Six jaws of a meter adapter each grip a blade 2.4 mm thick and 19 mm wide between two of these contacts. Each contact carries half the current: 80 A continuous, 100 A at most, at temperatures up to 105 °C.

Measure x from the blade's middle plane, z from the adapter's back and y from the blade's centre. The foot lies on a copper bar's face at x = 2.5, which spans z = 6 to 21. Three 3 mm rivets hold it: two at y = ±4.5, z = 16.5, and one at y = 0, z = 10.5. A separate steel spring lies behind it under the same rivets and presses it inwards at about z = 36, closing the jaw's gap by about 0.3 mm.

The blade enters from above through a slot 4 mm wide, whose underside is at z = 46.8. Contact and spring together should press about 78 N. The quantity, 120,000 a year, justifies tooling.

Carrying current comes first, since a separate spring keeps the pressure up. I use hard copper strip, 1.6 mm thick and 18 mm wide, from a progressive die, and tin it. After the slit, 15.6 mm of width remains: 25 mm², or 3.2 A/mm² at 80 A.

The slit is 2.4 mm wide and runs from the top down to z = 19.8. It makes two fingers that settle on the blade separately.

From the foot the fingers lean in by 6 degrees to a crest at about z = 39, then flare out by 22 degrees to catch the blade. A pair is formed with a gap of 1.9 mm, which the springs close to about 1.6. The crest is bent to a broad 14 mm inside radius. The blade's edge meets it at only about 13 degrees, which eases the push.

Three holes of 3.2 mm take the rivets and serve as pilots in the die.

The part in CadQuery (millimetres):

```python
"""Jaw contact."""

from math import cos, radians, sin, tan
import cadquery as cq

JAW_W, JAW_SLIT, JAW_GRIP, JAW_TIP, JAW_LEAN, FLARE, CONTACT_T = 18, 2.4, 41, 46, 6, 22, 1.6
JAW_GAP, CONTACT_R = 1.9, 14  # the gap as formed, which the springs close to 1.6; a broad crest eases the blade in
SPRING_T = 0.8
RIVET_HOLE = 3.2
RIVET_GAP = 9
RIVET_EDGE = 4.5
BAR_T = 5
BAR_H, BAR_Z = 15, 6  # the bar carries 2.1 A a square millimetre at the jaw's continuous 160 A
BAR_TOP = BAR_Z + BAR_H
RIVETS = [(-RIVET_GAP / 2, BAR_TOP - RIVET_EDGE), (RIVET_GAP / 2, BAR_TOP - RIVET_EDGE), (0, BAR_Z + RIVET_EDGE)]  # the upper pair takes the blade's prying
CONTACT_X, JAW_SLOPE, FLARE_SLOPE = (BAR_T + CONTACT_T) / 2, tan(radians(JAW_LEAN)), tan(radians(FLARE))
ROUNDING = (CONTACT_R + CONTACT_T / 2) * (tan(radians(JAW_LEAN + FLARE) / 2) * sin(radians(JAW_LEAN)) + cos(radians(JAW_LEAN)) - 1)
GRIP_X = (JAW_GAP + CONTACT_T) / 2 - ROUNDING
JAW_KNEE = JAW_GRIP - (CONTACT_X - GRIP_X) / JAW_SLOPE
CONTACT = [(CONTACT_X, BAR_Z), (CONTACT_X, JAW_KNEE), (GRIP_X, JAW_GRIP), (GRIP_X + (JAW_TIP - JAW_GRIP) * FLARE_SLOPE, JAW_TIP)]
GRIP = BAR_T + 2 * (CONTACT_T + SPRING_T)


def side(points, leans, distance):
    """The middle line moved sideways, with sharp corners."""
    before, after = leans[:1] + leans, leans + leans[-1:]
    moved = []
    for (x, z), a, b in zip(points, before, after):
        middle, reach = radians(a + b) / 2, distance / cos(radians(b - a) / 2)
        moved.append((x + reach * cos(middle), z - reach * sin(middle)))
    return moved


def corners(*points):
    """The bend edges through points of the XZ plane."""
    (x1, z1), (x2, z2) = points
    return cq.selectors.NearestToPointSelector((x1, 0, z1)) + cq.selectors.NearestToPointSelector((x2, 0, z2))


t = CONTACT_T
r = CONTACT_R
leans = [0, -JAW_LEAN, FLARE]
inner = side(CONTACT, leans, -t / 2)
outer = side(CONTACT, leans, t / 2)

leaf = (
    cq.Workplane("XZ")
    .polyline(inner + outer[::-1])
    .close()
    .extrude(JAW_W / 2, both=True)
    .edges(corners(inner[1], outer[2]))
    .fillet(r)
    .edges(corners(outer[1], inner[2]))
    .fillet(r + t)
)

rivet_holes = cq.Workplane("YZ").pushPoints(RIVETS).circle(RIVET_HOLE / 2).extrude(GRIP)
slit = (
    cq.Workplane("YZ")
    .center(0, JAW_TIP)
    .slot2D(2 * (JAW_TIP - BAR_TOP) + JAW_SLIT, JAW_SLIT, 90)
    .extrude(GRIP)
)

result = leaf.cut(rivet_holes).cut(slit)
```
